Each of the fourteen road wheels of a toy tank turns on its own fixed pin, which is pressed into the plastic hull and also keeps the wheel on, so we use 700,000 a year. From the hull boss's face, the blind bore goes 17.9 mm in and is 2.96 mm wide; outward, the wheel's hub has a 3.2 mm bore and with its cap ends at 18.9 mm, where the cap has a round recess of 7.4 mm for whatever holds the wheel, and needs about 0.2 mm of end play there. The worst load is the whole 16 N tank standing on one wheel's outer rim, 18.3 mm from the boss, outdoors and in the wet.

Seven hundred thousand a year and a plain headed shape call for cold heading, from C10C steel, with nickel plate against rust.

The shank is 3 mm: 0.04 tighter than the hull's bore and 0.2 looser than the wheel's. With the tank on one outer rim, 16 N × 18.3 mm = 293 N mm, which is 110 MPa in a 3 mm shank, well within what headed steel takes.

The length under the head is 37 mm. Pressed to the floor of the bore, that puts the head 19.1 mm from the boss, 0.2 mm clear of the cap, so the end play needs no gauge or shim. The head is 6.6 mm across, which leaves 0.4 mm all round in the recess, and 1.3 mm high. The tip tapers over 0.7 mm to start straight in the bore.

The part in CadQuery (millimetres):

```python
"""Axle pin. z is 0 under the head and points outward, away from the hull; the boss's face is at z = -19.1."""

import cadquery as cq

AXLE_D = 3
AXLE_L = 37
HEAD_D = 6.6
HEAD_H = 1.3


def headed_profile(d, length):
    return [(0, -length), (d / 2 - 0.4, -length), (d / 2, -length + 0.7), (d / 2, 0), (HEAD_D / 2, 0), (HEAD_D / 2, HEAD_H - 0.4), (HEAD_D / 2 - 0.5, HEAD_H), (0, HEAD_H)]


profile = headed_profile(AXLE_D, AXLE_L)

result = cq.Workplane("XZ").polyline(profile).close().revolve(360, (0, 0, 0), (0, 1, 0))
```
